- Carries a servo motor's rotor, brake and encoder, and is its output. 10,000 a year.
- Datum: mounting face; minus is toward the load.
- Output: 11 k6 from -23 to 0 mm, 4 x 4 x 18 key, M4 centre thread.
- Front bearing: 17 mm bore, 13.5 to 25.5 mm.
- Rotor core: 15 mm bore, pressed on, 43 to 78 mm, with a 3 mm ring at each end.
- Brake hub: 12 mm bore, 99 to 123 mm, 4 x 4 x 20 key.
- Between brake hub and rear bearing: a 0.3 mm shim, then a 6.2 mm spacer.
- Rear bearing: 12 mm bore, 129.5 to 137.5 mm, then a 0.3 mm shim and a 12 x 1 circlip.
- Encoder: 1:3 taper, 6.5 mm at the shaft's end at 141 mm, drawn in by an M3 screw.
- Loads: 660 N sideways at -11.5 mm, 80 N along, 3.5 N m peak, 8,000 rpm.

Every part with a bore, except the front bearing, goes on from the rear, so the diameters step down that way from a 21 mm collar: 15, 14.5 and 12 mm. The collar stops the front bearing on one side and the rotor's first ring on the other.

It is turned from C45 bar. The output end, both bearing seats and the core seat are then ground, each with a relief 0.2 mm deep for the wheel. The core seat is 15.03 mm for the press fit.

The weakest section is the 10.6 mm relief at the root of the output end. There 660 N x 11.5 mm gives 65 MPa in bending and 3.5 N m gives 15 MPa in shear, low for C45 even with the notch. The output keyway stops 0.3 mm short of that relief, so the two notches do not overlap.

The model, in FreeCAD:

```python
"""Shaft."""

import FreeCAD as App
import Part
from FreeCAD import Vector
from math import radians, tan

HOUSING_Z, HOUSING_L = 20.5, 112
REAR_Z = HOUSING_Z + HOUSING_L
REAR_SPIGOT_L = 6
LEAD_IN = 0.5
FRONT_BEARING, FRONT_BEARING_Z = (17, 40, 12), 13.5  # 6203, floats against the wave washer
REAR_BEARING, REAR_BEARING_Z = (12, 28, 8), 129.5  # 6001, fixed both ways
SHAFT_CLIP_GROOVE = (11.5, 1.1)
STACK_Z, SHEET_T, SHEETS = 43, 0.5, 70
STACK_L = SHEETS * SHEET_T
END_D, END_L, END_CHAMFER = 11, 23, 0.8
CENTRE_D, CENTRE_THREAD = 6.7, 10  # diameter of the countersink, depth of the thread
KEY_W = 4
KEY_DEPTH = 2.5
KEY_L = 18
KEY_Z = -11.5
SEAT_FIT, CORE_FIT, KEY_FIT = 0.01, 0.03, 0.02  # k6 under the bearings, s6 in the reamed core, keyways P9
ABUTMENT_D, CORE_SEAT_D, WAIST_D, SHAFT_END_Z = 21, 15, 14.5, 141
RELIEF_W, RELIEF_DEPTH = 1.1, 0.2
TAPER_D, TAPER_L, TAPER_THREAD = 6.5, 4.5, 11  # 1:3 socket and M3 for the encoder
RING_T = 3
BRAKE_L = 22
BRAKE_GAP = 0.2
BRAKE_Z = REAR_Z - REAR_SPIGOT_L - BRAKE_L
ARMATURE_T = 2.3
FLEXURE_T = 0.3
HUB_FLANGE_T = 2.7
HUB_L = 24
HUB_Z = BRAKE_Z - BRAKE_GAP - ARMATURE_T - FLEXURE_T - HUB_FLANGE_T
HUB_KEY_L, HUB_KEY_Z = 20, HUB_Z + HUB_L / 2  # 16 x 1.5 of flank: 24 MPa at 3.5 N m
SHIM_T = 0.3  # each picked from 0.1 to 0.5: the first sets the brake's gap, the second closes up to the circlip


def profile(points):
    """A half section through points (r, z), to be revolved about Z."""
    corners = [Vector(r, 0, z) for r, z in points]
    return Part.Face(Part.makePolygon(corners + corners[:1]))


def revolve(face):
    """The solid that a half section sweeps about Z."""
    return face.revolve(Vector(0, 0, 0), Vector(0, 0, 1), 360)


def band(r0, r1, z0, z1):
    return profile([(r0, z0), (r1, z0), (r1, z1), (r0, z1)])


def drilled(d, tap_d, tap_depth, depth):
    """The half section of a blind tapped hole that goes down from z = 0, with the drill's point."""
    return profile([(0, 0), (0, -depth - 0.3 * d), (d / 2, -depth), (d / 2, -tap_depth), (tap_d / 2, -tap_depth), (tap_d / 2, 0)])


def tapped_hole(size, depth):
    """A blind metric hole, drilled two pitches deeper than it is tapped."""
    return revolve(drilled(size - PITCH[size], size, depth, depth + 2 * PITCH[size]))


PITCH = {2: 0.4, 2.5: 0.45, 3: 0.5, 4: 0.7}
FROM_FRONT = App.Rotation(Vector(1, 0, 0), 180)
END_R, FRONT_SEAT_R, CORE_SEAT_R, REAR_SEAT_R = (END_D + SEAT_FIT) / 2, (FRONT_BEARING[0] + SEAT_FIT) / 2, (CORE_SEAT_D + CORE_FIT) / 2, (REAR_BEARING[0] + SEAT_FIT) / 2
ABUTMENT_Z = (FRONT_BEARING_Z + FRONT_BEARING[2], STACK_Z - RING_T)
CORE_SEAT_END = STACK_Z + STACK_L + RING_T + 0.5
SHAFT_CLIP_Z = REAR_BEARING_Z + REAR_BEARING[2] + SHIM_T
SHAFT_GROOVES = [  # root radius, from, to: four grinding reliefs and the circlip groove
    (END_D / 2 - RELIEF_DEPTH, -2 * RELIEF_W, 0),
    (FRONT_BEARING[0] / 2 - RELIEF_DEPTH, ABUTMENT_Z[0] - RELIEF_W, ABUTMENT_Z[0]),
    (CORE_SEAT_D / 2 - RELIEF_DEPTH, ABUTMENT_Z[1], ABUTMENT_Z[1] + RELIEF_W),
    (REAR_BEARING[0] / 2 - RELIEF_DEPTH, HUB_Z, HUB_Z + RELIEF_W),
    (SHAFT_CLIP_GROOVE[0] / 2, SHAFT_CLIP_Z, SHAFT_CLIP_Z + SHAFT_CLIP_GROOVE[1]),
]
SHAFT_TAPER = [(TAPER_D / 2 + 0.3, SHAFT_END_Z), (TAPER_D / 2 - 0.1, SHAFT_END_Z - 0.6), (TAPER_D / 2 - TAPER_L / 6, SHAFT_END_Z - TAPER_L)]


def shaft_front():
    """The outside from the tip to the abutment."""
    return [
        (END_R - END_CHAMFER, -END_L), (END_R, END_CHAMFER - END_L), (END_R, 0),
        (FRONT_SEAT_R - END_CHAMFER, 0), (FRONT_SEAT_R, END_CHAMFER), (FRONT_SEAT_R, ABUTMENT_Z[0]),
        (ABUTMENT_D / 2 - 0.2, ABUTMENT_Z[0]), (ABUTMENT_D / 2, ABUTMENT_Z[0] + 0.2),
    ]


def shaft_rear():
    """The outside from the encoder end to the abutment."""
    return [
        (REAR_SEAT_R - LEAD_IN, SHAFT_END_Z), (REAR_SEAT_R, SHAFT_END_Z - LEAD_IN), (REAR_SEAT_R, HUB_Z),
        (WAIST_D / 2 - 0.2, HUB_Z), (WAIST_D / 2, HUB_Z - 0.2), (WAIST_D / 2, CORE_SEAT_END + 1.5),
        (CORE_SEAT_R, CORE_SEAT_END), (CORE_SEAT_R, ABUTMENT_Z[1]),
        (ABUTMENT_D / 2 - 0.2, ABUTMENT_Z[1]), (ABUTMENT_D / 2, ABUTMENT_Z[1] - 0.2),
    ]


def keyway(z, length, floor):
    """The round-ended cutter of a keyway along Z, from its floor outwards."""
    r = (KEY_W - KEY_FIT) / 2
    low, high = z - (length - KEY_FIT) / 2 + r, z + (length - KEY_FIT) / 2 - r
    a, b = Vector(floor, r, low), Vector(floor, r, high)
    c, d = Vector(floor, -r, high), Vector(floor, -r, low)
    slot = Part.Wire([
        Part.LineSegment(a, b).toShape(),
        Part.Arc(b, Vector(floor, 0, high + r), c).toShape(),
        Part.LineSegment(c, d).toShape(),
        Part.Arc(d, Vector(floor, 0, low - r), a).toShape(),
    ])
    return Part.Face(slot).extrude(Vector(KEY_W, 0, 0))


KEYWAYS = ((KEY_Z, KEY_L, END_D / 2 - KEY_DEPTH), (HUB_KEY_Z, HUB_KEY_L, REAR_BEARING[0] / 2 - KEY_DEPTH))  # middle, length, floor

shaft = revolve(profile([(0, -END_L), *shaft_front(), *shaft_rear()[::-1], *SHAFT_TAPER, (0, SHAFT_END_Z - TAPER_L)]))
for root, start, end in SHAFT_GROOVES:
    shaft = shaft.cut(revolve(band(root, 12, start, end)))
# centre hole in the tip, and the encoder's thread behind its taper
shaft = shaft.cut(revolve(profile([(0, -END_L), (CENTRE_D / 2, -END_L), (0, CENTRE_D / 2 / tan(radians(30)) - END_L)])))
shaft = shaft.cut(tapped_hole(4, CENTRE_THREAD).transformed(App.Placement(Vector(0, 0, -END_L), FROM_FRONT).toMatrix()))
shaft = shaft.cut(tapped_hole(3, TAPER_THREAD).translated(Vector(0, 0, SHAFT_END_Z)))
for z, length, floor in KEYWAYS:
    shaft = shaft.cut(keyway(z, length, floor))

result = shaft.removeSplitter()
Part.show(result)
```
